- Closes the top of a small driverless vehicle and sheds dust and drips past the body covers below.
- Datum: centre of the steel top frame's upper face (694 × 426 mm, corner radius 57).
- Four bosses, Ø27.6 and 3.4 mm high, stand on it at (±220, ±160). A robot module bolts down on them and must rest on the bosses alone.
- The body covers reach 710 × 452 mm. Their upper edge lies 27.6 mm below the datum, and the corner covers must slide out sideways.
- Cables rise at (−60, 0) through a 64 mm way.
- The vehicle may be at most 800 × 520 mm.
- Dry hall, knocks and wiping. 50 a year, with little money for tools.

A shallow tray over 700 mm long at 50 a year suits vacuum forming. One raised tool is enough, and 3 mm ABS takes knocks and wiping.

The cover measures 716 × 456 mm, so it overhangs the body covers by 2 to 3 mm on each side. It is 30 mm high. Its rim ends 27 mm below the frame's face, 0.6 mm above the covers, so the corners slide out under it. The walls lean 4° to release from the tool, and the upper edge is rounded at 8 mm.

Four Ø30 holes drop over the bosses and locate it within 1.2 mm. Ø28 would be too tight: ABS grows about 0.08 mm per metre and kelvin more than steel, so a change of 10 K shifts each hole, 272 mm from the centre, by the whole 0.2 mm of play, and leaves nothing for errors in routing and welding. At Ø30 a change of 20 K takes 0.44 mm of the 1.2 mm and leaves 0.76 mm for those errors. Pushed to one side, the cover still overhangs the body covers by 0.8 mm. The bosses stand 0.4 mm above the 3 mm sheet, so the robot module presses on steel and keeps the cover captive without screws. A Ø64 hole passes the cables.

The openings are routed, as are decorative seams 1 mm deep, which leave 2 mm of sheet.

The part in build123d (millimetres):

```python
"""Top cover. z = 0 is its upper face, 3 mm above the steel frame's upper face."""

from math import dist, radians, tan
from build123d import *

CAP_L, CAP_W, CAP_R, CAP_H, CAP_T, CAP_EDGE, CAP_DRAFT = 716, 456, 66, 30, 3, 8, 4
MOUNTS = [(x, y) for x in (-220, 220) for y in (-160, 160)]  # four M10 screws, from below behind the corner covers: the top module lifts off with its arm
TOP_WAY = (-60, 0)
TOP_WAY_D = 64
DOWN = (0, 0, -1)
CUT = Mode.SUBTRACT


def broken(corners):
    """An outline in which a corner's third number is its chamfer."""
    out = []
    for before, corner, after in zip(corners[-1:] + corners[:-1], corners, corners[1:] + corners[:1]):
        if len(corner) == 2:
            out.append(corner)
            continue
        for other in (before, after):
            share = corner[2] / dist(corner[:2], other[:2])
            out.append(tuple(c + (o - c) * share for c, o in zip(corner[:2], other[:2])))
    return out


def outline(corners, plane=Plane.XY, radius=0):
    with BuildSketch(plane) as sketch:
        with BuildLine():
            Polyline(*broken(list(corners)), close=True)
        make_face()
        if radius:
            fillet(sketch.vertices(), radius)
    return sketch.sketch


def rounded(length, width, radius, z=0, at=(0, 0)):
    with BuildSketch(Plane.XY.offset(z)) as sketch:
        with Locations(at):
            RectangleRounded(length, width, radius)
    return sketch.sketch


def plain(at, along, d, depth, **more):
    """A through hole; more: countersink, counterbore (diameter, depth), reamed, blind."""
    return dict(at=tuple(at), along=tuple(along), d=d, depth=depth, **more)


def drill(holes):
    """Cuts a table of holes into the part being built."""
    tools = []
    for h in holes:
        r, depth = h["d"] / 2, h["depth"]
        wall = [(r, 0), (r, depth)]
        if "tap" in h:
            wall = [(h["tap"] / 2, 0), (h["tap"] / 2, h["thread"])] + [(r, h["thread"]), (r, depth)] * h["blind"]
        if "countersink" in h:
            wall[:1] = [(h["countersink"] / 2, 0), (r, h["countersink"] / 2 - r)]
        if "counterbore" in h:
            across, deep = h["counterbore"]
            wall[:1] = [(across / 2, 0), (across / 2, deep), (r, deep)]
        point = r / tan(radians(59)) if h.get("blind") else 0
        tool = revolve(outline([(0, 0), *wall, (0, depth + point)], Plane.XZ), Axis.Z, mode=Mode.PRIVATE)
        tools.append(Plane(h["at"], z_dir=h["along"]) * tool)
    add(tools, mode=CUT)


def cap_body(inset, skirt=0):
    """The top cover's form, down from z = 0."""
    depth, lean = CAP_H + skirt, tan(radians(CAP_DRAFT))
    with BuildPart() as body:
        loft([rounded(CAP_L - 2 * t, CAP_W - 2 * t, CAP_R - t, z) for z, t in ((-depth, inset - skirt * lean), (-inset, inset + (CAP_H - inset) * lean))], ruled=True)
        fillet(body.faces().sort_by(Axis.Z)[-1].edges(), CAP_EDGE - inset)
    return body.part


CAP_HOLES = [plain((x, y, 0), DOWN, 30, CAP_T) for x, y in MOUNTS] + [plain((*TOP_WAY, 0), DOWN, TOP_WAY_D, CAP_T)]  # the bosses are 27.6: ABS grows more than steel
CAP_GROOVE = (CAP_R - 12, 2, 1, 30)  # corner seams: radius, width, depth, run-on
CAP_SEAM, CAP_SLOT, CAP_SLOT_Y = (326, 190, 20), (28, 6), 100  # end seams: x, half length, return; each has two shallow slots


def cap_groove(sx, sy):
    """Start, two ends of the arc, and end of a corner seam."""
    r, _, _, run = CAP_GROOVE
    x, y = CAP_L / 2 - CAP_R, CAP_W / 2 - CAP_R
    return [(sx * u, sy * v) for u, v in ((x + r, y - run), (x + r, y), (x, y + r), (x - run, y + r))]


def cap_seam(sx):
    x, y, back = CAP_SEAM
    return [(sx * u, v) for u, v in ((x - back, -y), (x, -y), (x, y), (x - back, y))]


radius, width, depth, _ = CAP_GROOVE
with BuildPart() as part:
    add(cap_body(0))
    add(cap_body(CAP_T), mode=CUT)
    drill(CAP_HOLES)
    for sx in (-1, 1):
        for sy in (-1, 1):
            a, b, c, d = cap_groove(sx, sy)
            with BuildSketch():
                with BuildLine(mode=Mode.PRIVATE) as path:
                    Line(a, b)
                    RadiusArc(b, c, -sx * sy * radius)
                    Line(c, d)
                SlotArc(path.wire(), width)
            extrude(amount=depth, dir=DOWN, mode=CUT)
        with BuildSketch():
            for a, b in zip(cap_seam(sx), cap_seam(sx)[1:]):
                SlotCenterPoint(((a[0] + b[0]) / 2, (a[1] + b[1]) / 2), b, width)
            with Locations(*[(sx * CAP_SEAM[0], sy * CAP_SLOT_Y) for sy in (-1, 1)]):
                SlotOverall(*CAP_SLOT, rotation=90)
        extrude(amount=depth, dir=DOWN, mode=CUT)

result = part.part
```
